We need 15,000 small bearings a year, five for each servo, to carry the gear shafts.

Each goes into a Ø3 hole, 2.7 mm deep, bored in an aluminium case part. The shafts are hardened and ground. Slow ones have Ø1.985 journals and the fastest Ø1.97, all 2.2 mm long from the shoulder, with the end broken by 0.15. The shoulders, Ø2.9 and up, must run against the bearing and not against the aluminium. Allow 0.3 mm above the case face for that. Each shaft floats 0.1 mm endwise between its two bearings.

In one position a motor pinion spins 2.3 mm below the case face, directly under the hole, and nothing may reach it. The worst load is 240 N, with the servo stalled for up to 8 s. The fastest shaft turns at 7,080 rpm, lightly loaded. Grease is put in once, at assembly. The shafts are dropped in by hand, so they should find the hole easily.

High load at standstill and modest speed in grease suit a plain bush, and phosphor bronze runs well against a hardened shaft. It is turned and reamed in one chucking, so bore, outside and flange stay true to each other.

The body is 2.0 mm long, which ends 0.3 mm short of the motor pinion. Between the chamfer at its mouth and the journal's broken end about 1.8 mm bears, so the pressure is 240 N / (2 × 1.8 mm) = 67 MPa at stall. The fastest journal slides at only π × 2 mm × 118/s = 0.74 m/s.

The outside is Ø3.02, a 0.02 mm press in its hole, with the small end broken by 0.15 mm to start it. Pressing closes the bore a little, so it is sized back to 2.0 with a ball afterwards. That leaves 0.015 mm of play on the slow shafts.

A Ø4 × 0.3 flange takes the shaft's shoulder. A 0.15 mm chamfer at its mouth guides the journal in.

The model, in CadQuery:

```python
"""Pin bush, drawn upside down: the case face is z = 0, the body points up and the flange lies below."""

import cadquery as cq

BREAK = 0.15
BUSH_BORE, BUSH_SEAT, BUSH_PRESS, BUSH_FLANGE_D, BUSH_FLANGE = 2, 3, 0.02, 4, 0.3
BUSH_L = 2


def turned(*points):
    """Half the section of a round piece, from (radius, height) points."""
    return cq.Workplane("XZ").polyline(points).close()


def bush_outside(length):
    """(radius, height) along a bush's outside, from its small end; the flange seats at z = 0."""
    r = (BUSH_SEAT + BUSH_PRESS) / 2
    return [(r - BREAK, length), (r, length - BREAK), (r, 0), (BUSH_FLANGE_D / 2, 0), (BUSH_FLANGE_D / 2, -BUSH_FLANGE)]


length = BUSH_L

result = (
    turned((BUSH_BORE / 2, length), *bush_outside(length), (BUSH_BORE / 2, -BUSH_FLANGE))
    .revolve(360, (0, 0), (0, 1))
    .faces("<Z")
    .edges(cq.selectors.RadiusNthSelector(0))
    .chamfer(BREAK)
)
```
